This housing closes the end of a robot wrist and carries its force sensor; heights count from the tool face. At 60.55 mm it takes the wrist's 79.94 mm spigot over 9 mm, with eight radial M3 threads 4.5 mm below that end, every 45° from 11.25°, a 3 mm key at 0° and a rubber band on an 88.6 mm seat, while the sensor, a 74.94 mm disc, rests at 19 mm on eight M4 screws, 12° either side of 0°, 90°, 180° and 270° on a 67 mm circle, and a 3 mm pin at 120°. The tool flange, a 59 mm neck under the sensor with a wider boss up to 6.2 mm, must never touch the housing but seals to it by a 2 mm O-ring in a 56.4 mm groove at 14.2 to 16.8 mm; an M8 x 1 socket sits at 90°, 41 mm up, the wrist passes up to 100 N m in a sudden stop, the outside may be 95 mm, and 4,000 are needed a year.

The large seats here are all round and on one axis, so I turn the housing from thick-walled 6061-T6 tube, drill it and anodise it.

The outside is 90 mm. A 75 mm bore locates the sensor, which lies on an inner shoulder at 19 mm. The shoulder is 12.5 mm thick and takes blind M4 threads, so none of these holes opens a path for water. At 100 N m the most loaded of the eight screws is pulled by about 750 N.

Below the shoulder the bore narrows to 59.6 mm, and the lower face ends at 6.5 mm. This leaves 0.3 mm to the tool flange at its side and above its boss, so force reaches the housing through the sensor. The O-ring is squeezed from 2 to 1.6 mm in the same bore, whose lower edge is chamfered for it.

The 7.5 mm wall carries the M8 socket's thread without a boss. But on the bare round the socket's 11 mm hexagon would stand off by 0.3 mm at both sides, and water could pass under it. So I mill a flat 14 mm across and 0.55 mm deep round this thread, along with the key's notch; it takes the whole hexagon, 12.7 mm over its corners, and 6.95 mm of wall remain.

The part in build123d (millimetres):

```python
"""Tool housing."""

from types import SimpleNamespace
from build123d import *

WRIST_2_OFFSET = 119.85
FLANGE_OFFSET = 116.55
PITCH = {2: 0.4, 3: 0.5, 4: 0.7, 5: 0.8, 6: 1, 8: 1.25, 12: 1.75}
CLEARANCE = {2: 2.4, 3: 3.4, 4: 4.5, 5: 5.5, 6: 6.6, 8: 8.5, 12: 13.5}
SUNK_HEAD = 2.24  # ISO 10642, in diameters
BALL_WIDTH = 7  # 6804, 6805 and 6806
SEAL_WIDTH = 4
CIRCLIP = {20: (19, 1.2), 25: (23.9, 1.2), 30: (28.6, 1.5), 45: (42.5, 1.75)}  # DIN 471: groove and thickness
SEAM_GAP = 1
KEY_D = 3
KEY_DEPTH = 4.5
BOSS_R = 3.5
GEAR_PLATE = 4
GEAR_HUB = 16
CLAMP_NIP = 0.1
WAVE_ROOM = 1.4
CORD = 1
SPLINE_SPIGOT = 3.5
FRONT_BOSS = 4
HUB_LIP = 1
LINING, THRUST = 0.5, 1
STAR = 1.5
DISC_PRESSED = 0.75  # of its cone: a disc spring gives its rated force
PIN_SHANK = 11
PIN_HEAD = 2.5
SPRING_FITTED = 5
RING = 2
READER = 3.2
READER_GAP = 0.4
MOUNT = 2
TUBE_BALL_WIDTH, TUBE_BALL_FLANGE, HUB_COLLAR = 4, 0.8, 5  # F6702 and F6704
TUBE_BALL_GAP = 0.6
STANDOFF = 14
FOREARM_BUS = SimpleNamespace(amps=8, pins=6, awg=18, d=3.6, nets="+48V GND - PE BUS_A BUS_B")
WRIST_BUS = SimpleNamespace(amps=6, pins=6, awg=22, d=2.8, nets=FOREARM_BUS.nets)


def joint_size(**given):
    """One size of joint. Its z runs from the output to the cap, its x into the side port, from where the two axes cross."""
    s = type("JointSize", (), given)
    s.given = given
    s.r = s.d / 2
    s.inner = s.r - s.wall
    s.neck = s.port - s.band
    s.flange_face = -(s.mouth + SEAM_GAP + s.band)
    s.flange_top = 1 - s.mouth
    s.pilot = s.gear_ring / 2 + 1
    s.front_z = s.flange_top + FRONT_BOSS - BALL_WIDTH
    s.wave_z = s.front_z - WAVE_ROOM
    s.front_seal_z = s.wave_z - 0.2 - SEAL_WIDTH
    s.cam_z = s.flange_top + FRONT_BOSS + 1.5
    s.race_z = s.flange_top + s.spline_width
    s.brim_z = s.race_z + 1 + s.race_width
    s.plate_z = s.brim_z + s.brim
    s.seat = s.plate_z + GEAR_PLATE
    s.rear_z = s.seat - GEAR_HUB - CLAMP_NIP
    s.rear_top = s.rear_z + BALL_WIDTH
    s.flange_ring, s.brim_ring = s.gear_ring - 2 * CORD, s.race_d + 2 * CORD
    s.spline_ring_z = s.race_z + SPLINE_SPIGOT / 2
    s.stack_z = s.seat + 1 + s.overhang
    s.stack_top = s.stack_z + s.stack
    s.star_z = s.stack_top + s.overhang + 3
    s.clip_z = s.star_z + STAR + LINING + THRUST
    s.thrust_z = s.star_z - LINING - THRUST
    s.disc_rise = (1 - DISC_PRESSED) * (s.disc_free - s.disc)
    s.disc_z = s.thrust_z + 0.2 - 2 * (s.discs * s.disc + s.disc_rise)
    s.ring_z = s.clip_z + CIRCLIP[s.star_seat][1] + s.clip_land
    s.mount_z = s.ring_z + RING + READER_GAP + READER
    s.mount_top = s.mount_z + MOUNT
    s.tube_ball_top = s.mount_top + TUBE_BALL_FLANGE
    s.hub_top = s.tube_ball_top - TUBE_BALL_WIDTH - TUBE_BALL_GAP
    s.hub_thread = s.hub_top - s.ring_z - RING
    s.nose_z = s.tube_ball_top + TUBE_BALL_GAP
    s.upper_ring_z = s.mount_top + READER + READER_GAP
    s.tube_top = s.upper_ring_z + RING + HUB_COLLAR - HUB_LIP
    s.tube_z = s.flange_face - s.flange_boss + 1.5
    s.board_z = s.mount_top + STANDOFF
    s.board_r = s.inner - 0.7
    s.post_r = s.inner - 4.5
    s.cap_screw_r = s.inner - BOSS_R
    s.star_r = s.post_r - 4.5
    s.pin_r = s.star_r + 2
    s.pin_z = s.star_z - 0.7 - PIN_HEAD
    s.spring_z = s.pin_z - PIN_SHANK - SPRING_FITTED
    s.floor = s.pin_z - 0.5
    s.way_x = s.post_r - 4
    s.throat = s.spigot / 2 - 2
    return s


SMALL = joint_size(  # wrists 1 and 3
    name="Small", d=91, mouth=55, port=WRIST_2_OFFSET - 55 - SEAM_GAP, band=9, band_wall=1.2,
    rim=31, slant=21, crown=55, crown_edge=8, scallop=6.6, cap_angles=(60, 180, 300),
    wall=3.5, spigot=80, screw=3, screws=8, seam_screw=10, gear_screw=30, output_screw=20, flange_boss=5,
    gear=20, gear_d=84, gear_circle=78, spline_d=70, spline_width=7.5, spline_circle=62, teeth_d=50.8, brim=3,
    race_d=68, race_width=16.5, gear_ring=54, shaft=20, shaft_bore=16, cam_bore=22, ball_d=32, track=19, seal_d=27,
    stator=60, stack=10, overhang=4.5, stator_bore=43, stator_rim=1.8, rotor_bore=33, slots=18, hub_fit=0.04,
    star_seat=25, star_ring=32, star_root=6, clip_land=1.8, ring_bore=23, ring_d=39, tube=15, tube_bore=13, tube_ball=21,
    post_angles=(30, 150, 210, 330), reader_angle=255, corner=5.5,
    disc_d=39.6, disc=0.5, disc_free=1.3, disc_force=110, discs=1,  # the brake on the motor's shaft slips at 0.6 to 0.8 N m
    motor="0.5 N m at 5.5 A lasting, 1.4 N m peak, 48 V, 4000 rpm", rated=35, peak=54, speed=180, phase_amps=5.5, bus={"J2": FOREARM_BUS, "J1": WRIST_BUS},
    phase_wire=20, phase_pitch=2, leads={"motor": 84, "brake": 19, "motor encoder": 59, "output encoder": 54, "J1": 13, "J2": 13},
    grams=dict(stator=68, windings=72, rotor=54, flexspline=62, spline=105, cam=75, outer=215, inner=205, disc=3))
TOOL_D, TOOL_BOSS_HEIGHT = 90, 6.5
TOOL_LENGTH = FLANGE_OFFSET - SMALL.mouth - SEAM_GAP
TOOL_FLANGE, TOOL_NECK, TOOL_BORE = 19, 59, 75
SENSOR_RIM_CIRCLE = 67
TOOL_GAP = 0.3
SOCKET = 8
SOCKET_Z = 41
SOCKET_FLAT, SOCKET_FLAT_DEPTH = 14, 0.55  # the socket's hexagon is 12.7 over its corners
ON = (Align.CENTER, Align.CENTER, Align.MIN)
UNDER = (Align.CENTER, Align.CENTER, Align.MAX)


def rounded(points, plane=Plane.XY):
    """A closed outline through (x, y) or (x, y, corner radius)."""
    with BuildSketch(plane) as sketch:
        with BuildLine():
            Polyline([p[:2] for p in points], close=True)
        make_face()
        for p in points:
            if len(p) > 2:
                fillet(sketch.vertices().sort_by_distance((p[0], p[1], 0))[0], p[2])
    return sketch.sketch


def half_section(points):
    """The half section of a round piece, through (radius, z)."""
    return rounded(points, Plane.XZ)


def hole(places, d, depth, **more):
    """Drilled holes, each entering against the z of its place. More: tap and tap_depth, pitch, ream, countersink."""
    return SimpleNamespace(places=list(places), d=round(d, 2), depth=depth, more=more)


def tapped(places, m, engaged, pitch=None):
    p = pitch or PITCH[m]
    return hole(places, m - p, engaged + 4 * p, tap=m, tap_depth=engaged + 2 * p, **({"pitch": p} if pitch else {}))


def reamed(places, d, depth, **more):
    return hole(places, round(20 * d) / 20 - 0.15, depth, ream=d, **more)


def sunk(places, m, depth):
    return hole(places, CLEARANCE[m], depth, countersink=SUNK_HEAD * m)


def drilled(holes):
    """The metal that a list of holes takes away."""
    bodies = []
    for h in holes:
        r = h.more.get("ream", h.d) / 2
        wall = [(r, 0.3)]
        if "tap" in h.more:
            wall = [(h.more["tap"] / 2, 0.3), (h.more["tap"] / 2, -h.more["tap_depth"]), (r, -h.more["tap_depth"])]
        if "countersink" in h.more:
            wall[:1] = [(h.more["countersink"] / 2 + 0.3, 0.3), (wall[0][0], wall[0][0] - h.more["countersink"] / 2)]
        with BuildPart() as drill:
            revolve(half_section([(0, 0.3), *wall, (r, -h.depth), (0, -h.depth - 0.3 * h.d)]), Axis.Z)
        bodies += [place * drill.part for place in h.places]
    return bodies


def around(r, z, angles):
    return [Rot(0, 0, a) * Pos(r, 0, z) for a in angles]


def spaced(count, first=0.0):
    return [(k + first) * 360 / count for k in range(count)]


def radial(r, z, angles):
    return [place * Rot(0, 90, 0) for place in around(r, z, angles)]


def seam_screws(s, r=None, z=0.0):
    return radial(r or s.r - s.band_wall, z - s.band / 2, spaced(s.screws, 0.25))


def collar_holes(s, seam):
    return [sunk([seam * p for p in seam_screws(s)], s.screw, s.r - s.spigot / 2)]


def key_notch_depth(s):
    return s.band / 2 + KEY_D / 2 + 0.3


def collar_profile(s, z):
    """A turned collar that ends at z, from its outside to its shoulder."""
    bore, seat = s.spigot / 2, s.r - s.band_wall
    return [(seat, z - s.band), (seat, z), (bore + 0.4, z), (bore, z - 0.4), (bore, z - s.band)]


def key_notch(s, z):
    with BuildPart() as notch:
        with Locations((s.spigot / 2, 0, z)):
            Box(16, KEY_D + 0.1, key_notch_depth(s), align=UNDER)
    return notch.part


TOOL_SEAM = Pos(0, 0, TOOL_LENGTH)
SOCKET_SEAT = radial(TOOL_D / 2 - SOCKET_FLAT_DEPTH, SOCKET_Z, [90])[0]
SENSOR_RIM_ANGLES, SENSOR_KEY_ANGLE = [a + side for a in spaced(4) for side in (-12, 12)], 120


def tool_housing_profile():
    r, throat = TOOL_D / 2, TOOL_NECK / 2 + TOOL_GAP
    return [(throat, TOOL_FLANGE), (throat, TOOL_BOSS_HEIGHT + 1.5), (throat + 0.6, TOOL_BOSS_HEIGHT), (r - 3, TOOL_BOSS_HEIGHT), (r, TOOL_BOSS_HEIGHT + 2), (r, TOOL_LENGTH - SMALL.band),
            *collar_profile(SMALL, TOOL_LENGTH), (TOOL_BORE / 2 + 0.4, TOOL_LENGTH - SMALL.band), (TOOL_BORE / 2, TOOL_LENGTH - SMALL.band - 0.4), (TOOL_BORE / 2, TOOL_FLANGE)]


def tool_housing_holes():
    return [tapped(around(SENSOR_RIM_CIRCLE / 2, TOOL_FLANGE, SENSOR_RIM_ANGLES), 4, 7), reamed(around(SENSOR_RIM_CIRCLE / 2, TOOL_FLANGE, [SENSOR_KEY_ANGLE]), KEY_D, KEY_DEPTH + 1),
            tapped([SOCKET_SEAT], SOCKET, 8.5, 1), *collar_holes(SMALL, TOOL_SEAM)]


with BuildPart() as housing:
    revolve(half_section(tool_housing_profile()), Axis.Z)
    add(key_notch(SMALL, TOOL_LENGTH), mode=Mode.SUBTRACT)
    with Locations(SOCKET_SEAT):  # flat under the socket, milled right across the round
        Box(SOCKET_FLAT, 2 * SOCKET_FLAT, 3, align=ON, mode=Mode.SUBTRACT)
    add(drilled(tool_housing_holes()), mode=Mode.SUBTRACT)

result = housing.part
```
